- Job: passes the pitch movement from a crank in a robot's calf to a lever at the ankle.
- Joints: a spherical plain bearing at each end, outer ring 22 mm across and 7 mm wide, on 12 mm pins that point to the robot's left.
- Positions, from the upper ball's centre: the lower one lies 235 mm below, 5 mm behind and 45 mm to the right.
- Obstacle: the calf frame. Its left face lies 17 mm to the right of the upper ball's centre, and in the highest crank position the rod passes beside it for the first 94 mm.
- Crank and lever: the faces that the pins stand on lie 5.5 mm to the right of the balls' centres. In the highest crank position the rod also passes beside the crank's hub, which is flush with that face, for the first 64 mm.
- Load: up to 4.6 kN, push and pull, reversing at each step.
- If a ring works loose, the rod must still not come off its pin.
- Quantity: 1,000 a year, for indoor use.

A straight rod between the joints would run into the calf frame, because it moves 45 mm sideways over its length. So the rod first goes straight down for about 80 mm beside the frame, and only then slants across.

That bend costs strength. At the knee of the rod its middle lies 17.7 mm off the line between the balls, so 4.6 kN bends it with 81 N m. The section there is 15 × 13 mm, which gives about 193 MPa of bending and 24 MPa of direct stress. That is about half the yield strength of 7075, but the load reverses at each step. 7075-T6 bears only about 160 MPa for 500 million reversals, and less when anodised. So at the full 4.6 kN a rod of 7075, with 217 MPa, would be over by a third and would crack in time.

The rod is therefore made of 42CrMo4, quenched and tempered to at least 900 MPa. With a milled surface that bears about 350 MPa in reversal, 1.6 times the 217 MPa. The ring seats are bored to 21.985 mm, where aluminium would need 21.97 mm, since steel grows with the ring. The rod weighs about 356 g, 2.8 times as much as in aluminium. Fatigue under walking loads is still to be tested. I mill the rod from plate, from four sides, and blacken it.

The eyes are 9 mm thick and 29 mm across, with 3.5 mm of metal round each ring. The rings are pressed in from the pins' free ends against a 1 mm lip. The lip lies toward the pin's root, so a loose ring still can't let the eye slide off.

The part in FreeCAD (millimetres):

```python
"""Ankle rod. X points forward, Y to the robot's left and Z up; the upper ball's centre lies at (0, 41.5, 0)."""

import math
import FreeCAD as App
import Part
from FreeCAD import Vector

SHANK = 405
KNEE_BACK = 30  # the knee lies behind the line from hip to ankle
X = Vector(1, 0, 0)
Y = Vector(0, 1, 0)

LEAD_IN = 0.4


def wrap(*wheels):
    """The outline that a band takes round circles (x, z, radius), anticlockwise; a negative radius is a hollow, 0 a corner."""
    spans, edges = [], []
    for (u0, v0, r0), (u1, v1, r1) in zip(wheels, wheels[1:] + wheels[:1]):
        out = math.atan2(v1 - v0, u1 - u0) - math.acos((r0 - r1) / math.hypot(u1 - u0, v1 - v0))
        spans.append(out)
    for k, (u, v, r) in enumerate(wheels):
        start, sweep = spans[k - 1], math.copysign((math.copysign(1, r) * (spans[k] - spans[k - 1])) % math.tau, r)
        on = [Vector(u + r * math.cos(start + sweep * f), 0, v + r * math.sin(start + sweep * f)) for f in (0, 0.5, 1)]
        u1, v1, r1 = wheels[(k + 1) % len(wheels)]
        if r:
            edges.append(Part.Arc(*on).toShape())
        end = Vector(u1 + r1 * math.cos(spans[k]), 0, v1 + r1 * math.sin(spans[k]))
        edges.append(Part.LineSegment(on[2], end).toShape())
    return Part.Face(Part.Wire(edges))


def figure(*corners):
    """A polygon of corners (y, z) or (y, z, radius)."""
    points, arcs = [Vector(0, c[0], c[1]) for c in corners], []
    for k, corner in enumerate(corners):
        radius, here = corner[2] if len(corner) > 2 else 0, points[k]
        if not radius:
            arcs.append([here])
            continue
        a = (points[k - 1] - here).normalize()
        b = (points[(k + 1) % len(points)] - here).normalize()
        half = a.getAngle(b) / 2
        reach = radius / math.tan(half)
        middle = (a + b).normalize() * (radius / math.sin(half) - radius)
        arcs.append([here + a * reach, here + middle, here + b * reach])
    edges = []
    for arc, after in zip(arcs, arcs[1:] + arcs[:1]):
        if len(arc) > 1:
            edges.append(Part.Arc(*arc).toShape())
        if (arc[-1] - after[0]).Length > 1e-6:
            edges.append(Part.LineSegment(arc[-1], after[0]).toShape())
    return Part.Face(Part.Wire(edges))


def drill(solid, mouth, diameter, depth):
    """A hole that goes in from the mouth against Y."""
    return solid.cut(Part.makeCylinder(diameter / 2, depth, mouth - Y * depth, Y))


def bore(solid, mouth, diameter, depth):
    """A seat with a lead-in at the mouth."""
    solid = drill(solid, mouth, diameter, depth)
    return solid.cut(Part.makeCone(diameter / 2, diameter / 2 + LEAD_IN, LEAD_IN, mouth - Y * LEAD_IN, Y))


GE12 = {"outside": 22, "ring": 7}


def seat_of(outside):
    """The bore in steel that grips a steel ring of this size; both grow alike when they get warm."""
    return round(outside - 0.015, 3)


def eye_span(j, face):
    """Where the eye round a ball joint begins and ends, if its pin stands on that face."""
    return face + 1, face + 3 + j["ring"]


def eye_for(solid, j, place):
    """The ring's seat. Its lip lies toward the pin's root, so the eye can't come off the ring."""
    mouth = place + Y * eye_span(j, 0)[1]
    solid = bore(solid, mouth, seat_of(j["outside"]), j["ring"] + 1)
    return drill(solid, mouth, j["outside"] - 3, j["ring"] + 2)


CRANK_Y, CRANK_T, LINK_T = 26, 10, 9
PIN_Y = CRANK_Y + CRANK_T


def on_lever(at, y=PIN_Y):
    return Vector(at[0], y, at[1])


def link_outline(x, z, eye, waist):
    """Two eyes, at the origin and at x, z, and the shank between them."""
    length, neck, blend = math.hypot(x, z), eye + 13, 30
    outline = wrap((0, 0, eye), (neck, -waist - blend, -blend), (length - neck, -waist - blend, -blend),
                   (length, 0, eye), (length - neck, waist + blend, -blend), (neck, waist + blend, -blend))
    return outline.rotated(Vector(0, 0, 0), Vector(0, -1, 0), math.degrees(math.atan2(z, x)))


ANKLE_DRIVE = (35, -170)  # x and z on the shank
ANKLE_SPAN = (KNEE_BACK - ANKLE_DRIVE[0], -SHANK - ANKLE_DRIVE[1])
LEVER_Y = -9

top, low, (x, z) = eye_span(GE12, PIN_Y)[0], eye_span(GE12, LEVER_Y)[0], ANKLE_SPAN

side = figure((top, 16), (top, -88, 60), (low, z + 30, 20), (low, z - 16),
              (low + LINK_T, z - 16), (low + LINK_T, z + 20, 20), (top + 13, -90, 60),
              (top + 13, -50, 60), (top + LINK_T, -20, 30), (top + LINK_T, 16))
front = link_outline(x, z, 14.5, 7.5)

rod = side.translated(X * -22).extrude(X * 44)
rod = rod.common(front.translated(Y * low).extrude(Y * (top + 13 - low))).removeSplitter()
for place in (on_lever((0, 0)), on_lever(ANKLE_SPAN, LEVER_Y)):
    rod = eye_for(rod, GE12, place)

result = rod
Part.show(result)
```
